Design the arm end of a locking knee hinge, 6,000 a year. Datum: hinge axis, y along the arm, x across it, w outward from the fixed ring's mounting face.

A sliding toothed ring, 79.4 across, has six 12.3 holes on radius 27.5, the first on x, each chamfered 0.8 on its outer side. Shut, it lies from w = 5.8 to 10; it lifts 3.5. Its 21 mm hub widens to 25 in a 45° cone at the root, and ends at w = 22, under a 24 mm washer.

The fixed ring, 86 across, reaches w = 10.4 at its rim. Inside are lands at w = 5.2 and two grooves 5.2 wide with floors at w = -1. Their ends must stop the arm, at radius 29.9 on +x and 25.1 on -x.

A 40 x 4 bar, its end corners rounded to 15, starts at y = 21, inner face at w = 17, with M5 bolts at x = ±12.5, y = 48 and 102; heads 9.5 x 2.75, on the inside. Their sleeve nuts, 6.5 across, reach through the bar to w = 14.5. A cover is screwed on from inside at x = ±28, y = 46, with countersunk 3 mm screws. Torque: 42 N m.

The part turns 42 N m from six pegs into a bar. I mould it in PA6-GF30 as a ribbed tray, with the pegs along the draw.

The outline is a teardrop 86 wide, to match the fixed ring, and 165 long, to enclose the bolts. The main wall is 3 mm. Behind the sliding ring the inner face steps back to w = 14, which leaves 0.5 when the ring lifts.

Each 12 mm peg takes 42 / 0.0275 / 6 = 255 N. About 6 mm from its root that gives 10 MPa, even with the peg cored to 6.4. The floor is 4.4 thick there, but only 3 where the bar's end lies over half of each of the two pegs nearest it. Four pegs end 0.2 above the lands. The two on x reach into the grooves and narrow to dogs 4.4 wide; being opposite, they stop the arm as a couple and spare the pivot.

The bar lies in a channel with 0.4 a side. Bolt heads sink into counterbores. A collar round the hub ends 0.3 below the washer, which keeps the housing home.

CAD program (build123d, mm):

```python
"""Housing. A tray that carries the bar. Its inner face has the pegs on which the sliding ring rides.

z = 0 is that inner face, at w = 11. Names that end in _W count from the product's middle plane, 103 inside w = 0.
"""

import math
from build123d import *

HINGE_R = 43
BOSS_W = 103
TOOTH_R = (34.5, 39.6)
TOOTH_H = 2
TOOTH_TIP_GAP = 0.3
FIXED_T = 3.5
SLIDING_W = BOSS_W + FIXED_T + TOOTH_H + TOOTH_TIP_GAP
HUB_D = 21
HUB_END_W = 125
HUB_ROOT = 2
PEGS, PEG_R, PEG_D, PEG_CORE, PEG_ROOT, PEG_FLOOR = 6, 27.5, 12, 6.4, 0.7, 4.4
GROOVE_FLOOR = (-3, -1)
DOG_R = {0: PEG_R + 2.4, 180: PEG_R - 2.4}
DOG_B = 4.4
WASHER_D = 24
HOUSING_W, HOUSING_T, HOUSING_H, HOUSING_TOP, HOUSING_CORNER = 114, 3, 8, 122, (9.5, 19)
FACE_SCREWS = [(-28, 46), (28, 46)]
BAR_B = 40
BAR_LOW_W = 120
BAR_START = 21
HOUSING_BOLTS = [(x, y) for x in (-12.5, 12.5) for y in (48, 102)]
BOLT_HOLE = 6.7


def sin(degrees):
    return math.sin(math.radians(degrees))


def cos(degrees):
    return math.cos(math.radians(degrees))


def tan(degrees):
    return math.tan(math.radians(degrees))


def polar(r, degrees):
    return r * cos(degrees), r * sin(degrees)


def outline(corners):
    """A closed outline through corners (x, y) or (x, y, radius)."""
    anticlockwise = sum(a[0] * b[1] - a[1] * b[0] for a, b in zip(corners, [*corners[1:], corners[0]])) > 0
    with BuildSketch() as sketch:
        Polygon(*[c[:2] for c in (corners if anticlockwise else corners[::-1])], align=None)
        for x, y, radius in (c for c in corners if len(c) == 3):
            fillet(sketch.vertices().sort_by_distance((x, y, 0))[0], radius)
    return sketch.sketch


def mirrored(half):
    """The corners of a symmetric outline from those of its right half."""
    return [*half, *((-c[0], *c[1:]) for c in reversed(half))]


def oblong(width, height, radius=0, at=(0, 0), turn=0):
    with BuildSketch() as sketch, Locations(at):
        if radius >= min(width, height) / 2:
            SlotOverall(max(width, height), min(width, height), rotation=turn + 90 * (height > width))
        elif radius:
            RectangleRounded(width, height, radius, rotation=turn)
        else:
            Rectangle(width, height, rotation=turn)
    return sketch.sketch


def span(xs, ys, radius=0):
    """A rectangle between two x and two y."""
    return oblong(abs(xs[1] - xs[0]), abs(ys[1] - ys[0]), radius, (sum(xs) / 2, sum(ys) / 2))


def runs(wheels):
    """The straight runs of a band round wheels (x, y, radius; a positive radius turns left): each run's heading and two ends."""
    found = []
    for (ax, ay, ar), (bx, by, br) in zip(wheels, wheels[1:]):
        heading = math.atan2(by - ay, bx - ax) - math.asin((br - ar) / math.hypot(bx - ax, by - ay))
        right = Vector(math.sin(heading), -math.cos(heading))
        found.append((heading, Vector(ax, ay) + right * ar, Vector(bx, by) + right * br))
    return found


def turn_angle(before, after, radius):
    """How far a band turns on a wheel between two runs, in radians."""
    return math.copysign(math.copysign(1, radius) * (after[0] - before[0]) % math.tau, radius)


def wrap_arc(wheel, before, after):
    x, y, r = wheel
    half = before[0] + turn_angle(before, after, r) / 2
    ThreePointArc(before[2], (x + r * math.sin(half), y - r * math.cos(half)), after[1])


def hull(wheels):
    """The outline round circles (x, y, radius), listed anticlockwise."""
    straight = runs([*wheels, wheels[0]])
    with BuildSketch() as sketch:
        with BuildLine():
            for k, wheel in enumerate(wheels):
                Line(*straight[k][1:])
                if wheel[2]:
                    wrap_arc(wheel, straight[k - 1], straight[k])
        make_face()
    return sketch.sketch


CUT = Mode.SUBTRACT


def prism(sketch, start, end, draft=0, mode=Mode.ADD, on=Plane.XY):
    """Extrudes a sketch from start to end along the normal of a plane; with draft it narrows toward the end."""
    faces, rise = [face if face.normal_at().Z > 0 else -face for face in sketch.faces()], (0, 0, abs(end - start))
    solids = [Solid.extrude_taper(face, rise, draft) if draft else Solid.extrude(face, rise) for face in faces]
    add([on.offset(start) * (solid if end > start else solid.mirror(Plane.XY)) for solid in solids], mode=mode)


def turned(profile, mode=Mode.ADD, at=((0, 0),), on=Plane.XY):
    """Revolves corners (radius, height) about the normal of a plane, at each of the places."""
    solid = Solid.revolve((Plane.XZ * outline(profile)).face(), 360, Axis.Z)
    add([on * Pos(*place) * solid for place in at], mode=mode)


def post(diameter, start, end, draft=0, mode=Mode.ADD, at=((0, 0),), on=Plane.XY):
    """A round boss or hole of that diameter at its start."""
    turned([(0, start), (diameter / 2, start), (diameter / 2 - abs(end - start) * tan(draft), end), (0, end)], mode, at, on)


def rib(length, thickness, start, end, at=(0, 0), turn=0, mode=Mode.ADD, on=Plane.XY):
    prism(oblong(length, thickness, 0, at, turn), start, end, 0.6, mode, on)


PEG_ANGLES = range(0, 360, 360 // PEGS)
PEG_PLACES = [polar(PEG_R, angle) for angle in PEG_ANGLES]


def teardrop(less=0):
    x, r = HOUSING_CORNER
    return hull([(0, 0, HINGE_R - less), (x, HOUSING_TOP - r, r - less), (-x, HOUSING_TOP - r, r - less)])


def bar_channel(more):
    half = BAR_B / 2 + more
    return outline(mirrored([(half, BAR_START - more, 15 + more), (half, HOUSING_TOP + 20)]))


def ring_relief(more, depth, mode=Mode.ADD):
    """The step in the housing's inner face into which the sliding ring lifts."""
    post(2 * (TOOTH_R[1] + 0.6 + more), 0, depth, 1, mode)
    prism(span((-70, 70), (-70, 22 + more)), 0, depth, 1, mode)


seat, collar = BAR_LOW_W - HOUSING_W, HUB_END_W - 0.3 - HOUSING_W
with BuildPart() as housing:
    prism(teardrop(), 0, HOUSING_H, 1)
    with BuildPart(mode=Mode.PRIVATE) as room:
        prism(teardrop(2.4), HOUSING_H, HOUSING_T, 1)
        ring_relief(2.4, seat, CUT)
        post(2 * PEG_R + PEG_D + 8, 0, HOUSING_T + PEG_FLOOR, 1, CUT)  # the floor is thicker under the pegs
        post(HUB_D + 5.6, 0, HOUSING_H, 1, CUT)
        post(16, 0, seat, 1, CUT, HOUSING_BOLTS)
        for y in (64, 83):
            rib(90, 2.2, 0, seat, (0, y), mode=CUT)
        for side in (-1, 1):
            rib(90, 2.2, 0, seat, (side * HOUSING_BOLTS[0][0], 85), 90, CUT)
            rib(90, 2.4, 0, HOUSING_H, (side * (BAR_B / 2 + 1.4), 83), 90, CUT)
    add(room.part, mode=CUT)
    prism(bar_channel(0.45), HOUSING_H + 1, seat, 1, CUT)
    ring_relief(0, HOUSING_T, CUT)
    post(WASHER_D + 0.2, HOUSING_H, collar, 1)  # the wear washer draws the housing home by this collar
    long, short = BOSS_W + GROOVE_FLOOR[1] + 0.2 - HOUSING_W, SLIDING_W - 0.4 - HOUSING_W
    for angle, place in zip(PEG_ANGLES, PEG_PLACES):  # their tips take the side thrust
        tip = long if angle in DOG_R else short
        r = PEG_D / 2 - (HOUSING_T - tip) * tan(0.6)
        turned([(0, HOUSING_T), (PEG_D / 2 + PEG_ROOT, HOUSING_T), (PEG_D / 2, HOUSING_T - PEG_ROOT), (r, tip + 0.3), (r - 0.3, tip), (0, tip)], at=[place])
        post(PEG_CORE, HOUSING_H, short + 2.5, 0.6, CUT, [place])
    for angle, r in DOG_R.items():  # the end of each long peg is narrowed to its dog
        with BuildPart(mode=CUT):
            post(PEG_D, short, long, at=[polar(PEG_R, angle)])
            turned([(r - DOG_B / 2, short), (r + DOG_B / 2, short), (r + DOG_B / 2 - 0.1, long), (r - DOG_B / 2 + 0.1, long)], CUT)
    post(HUB_D + 0.3, HOUSING_T + HUB_ROOT, collar, -0.6, CUT)
    post(HUB_D + 0.3 + 2 * HUB_ROOT, HOUSING_T, HOUSING_T + HUB_ROOT, 45, CUT)
    post(10.6, 0, HOUSING_T, 1, CUT, HOUSING_BOLTS)
    post(BOLT_HOLE, HOUSING_T, seat, 0, CUT, HOUSING_BOLTS)
    turned([(0, 0), (2.9, 0), (1.6, 1.4), (1.6, HOUSING_T), (0, HOUSING_T)], CUT, FACE_SCREWS)

result = housing.part
```
